- Closes the underside of a tilting housing that holds a small fan-cooled motor and its wiring.
- Datum: the housing's centre in plan, sizes in mm.
- Housing: eight-sided, outer corners at (±325, ±96) and (±165, ±240), walls 12 thick. M6 threads in their lower edges at x = -130, 0, 130 on both long walls (y = ±234) and y = ±65 on both side walls (x = ±319).
- A pipe tunnel of 245 inside and 255 outside diameter ends level with the walls; pipes pass through it.
- An inlet plate, 66 wide, covers x = -325 to -263 about y = 0. It stays in place, with its cable, when the cover is removed.
- Grease nipple at (141, 38), reached from below with a gun.
- The motor's fan end is near (-116, 162), its gearbox near (-220, -80).
- Dust and spatter; fingers must not reach the fan or the wiring. 300 a year.

Nothing loads this piece but its own weight, so it's 2 mm DC01 sheet. Laser cutting makes the outline and every opening in one go, and it stays flat, so no bending is needed.

The outline follows the housing with 3 mm corners. Ten 6.6 mm holes take the M6 screws. The middle hole is Ø247: it laps the tunnel's edge by 4 mm all round, yet stays 1 mm back from passing pipes.

A notch 67 mm wide, reaching 62.5 mm in from the edge, clears the inlet plate by 0.5 mm, so the cover drops off past a connected cable. An 18 mm hole admits the grease gun.

The motor needs air. Six slots of 50 × 5 mm lie just beyond its fan and six more near the gearbox, so air is drawn through the housing. At 5 mm wide they keep fingers off the fan.

CAD program (FreeCAD, mm):

```python
"""Cover."""

import math
import FreeCAD as App
import Part
from FreeCAD import Vector

CLEAR = {4: 4.5, 5: 5.5, 6: 6.6, 8: 9, 10: 11}
SOCKET_PLATE_W = 66
SOCKET_PLATE_NOSE = 17
SOCKET_PLATE_TAIL = 45
HOUSING_X, HOUSING_Y, END_FLAT, SIDE_FLAT = 325, 240, 165, 96  # half sizes
WALL_T = 12
SIDE_TURN = math.degrees(math.atan2(HOUSING_X - END_FLAT, HOUSING_Y - SIDE_FLAT))  # from a side wall to a corner wall
THROUGH_D = 245
COVER_T, COVER_INSET = 2, 1
COVER_END_SCREWS, COVER_SIDE_SCREWS = (-130, 0, 130), (-65, 65)
COVER_GAP, GREASE_WAY_D = 0.5, 18
VENT_SLOT, VENT_PITCH, VENT_COUNT, VENT_AT = (50, 5), 12, 6, ((-60, 180), (-200, -130))
GREASE_R, GREASE_ANGLE = 146, 15


def polar(r, angle):
    return r * math.cos(math.radians(angle)), r * math.sin(math.radians(angle))


def octagon(inset):
    """The housing's plan, so far inside its outer faces."""
    x, y = HOUSING_X - inset, HOUSING_Y - inset
    side = SIDE_FLAT - inset * math.tan(math.radians(SIDE_TURN / 2))
    end = END_FLAT - inset * math.tan(math.radians(45 - SIDE_TURN / 2))
    half = [(x, -side), (x, side), (end, y), (-end, y)]
    return half + [(-a, -b) for a, b in half]


def round_corners(shape, radius):
    """Fillet the upright edges of a plate."""
    upright = [e for e in shape.Edges if e.BoundBox.ZLength > COVER_T / 2]
    return shape.makeFillet(radius, upright)


def hole(x, y, radius):
    return Part.makeCylinder(radius, COVER_T, Vector(x, y, 0))


def slot(x, y, length, width):
    """A slot along y, centred on x, y."""
    r, h = width / 2, (length - width) / 2
    a, b = Vector(x + r, y - h, 0), Vector(x + r, y + h, 0)
    c, d = Vector(x - r, y + h, 0), Vector(x - r, y - h, 0)
    wire = Part.Wire([
        Part.LineSegment(a, b).toShape(),
        Part.Arc(b, Vector(x, y + h + r, 0), c).toShape(),
        Part.LineSegment(c, d).toShape(),
        Part.Arc(d, Vector(x, y - h - r, 0), a).toShape(),
    ])
    return Part.Face(wire).extrude(Vector(0, 0, COVER_T))


COVER_SCREWS = [(x, side * (HOUSING_Y - WALL_T / 2)) for side in (-1, 1) for x in COVER_END_SCREWS]
COVER_SCREWS += [(side * (HOUSING_X - WALL_T / 2), y) for side in (-1, 1) for y in COVER_SIDE_SCREWS]

points = [Vector(x, y, 0) for x, y in octagon(0)]
plan = Part.Face(Part.makePolygon(points + points[:1]))
cover = round_corners(plan.extrude(Vector(0, 0, COVER_T)), 3)

cuts = [hole(0, 0, THROUGH_D / 2 + COVER_INSET)]
cuts += [hole(x, y, CLEAR[6] / 2) for x, y in COVER_SCREWS]

# it comes off past the inlet's plate
notch_x = SOCKET_PLATE_NOSE + SOCKET_PLATE_TAIL + COVER_GAP
notch_w = SOCKET_PLATE_W + 2 * COVER_GAP
notch = Part.makeBox(2 * notch_x, notch_w, COVER_T, Vector(-HOUSING_X - notch_x, -notch_w / 2, 0))
cuts.append(round_corners(notch, 3))

cuts.append(hole(*polar(GREASE_R, GREASE_ANGLE), GREASE_WAY_D / 2))  # for the grease gun

for x, y in VENT_AT:  # air for the motor's fan, in and out
    for i in range(VENT_COUNT):
        cuts.append(slot(x + (i - (VENT_COUNT - 1) / 2) * VENT_PITCH, y, *VENT_SLOT))

result = cover.cut(cuts)
Part.show(result)
```
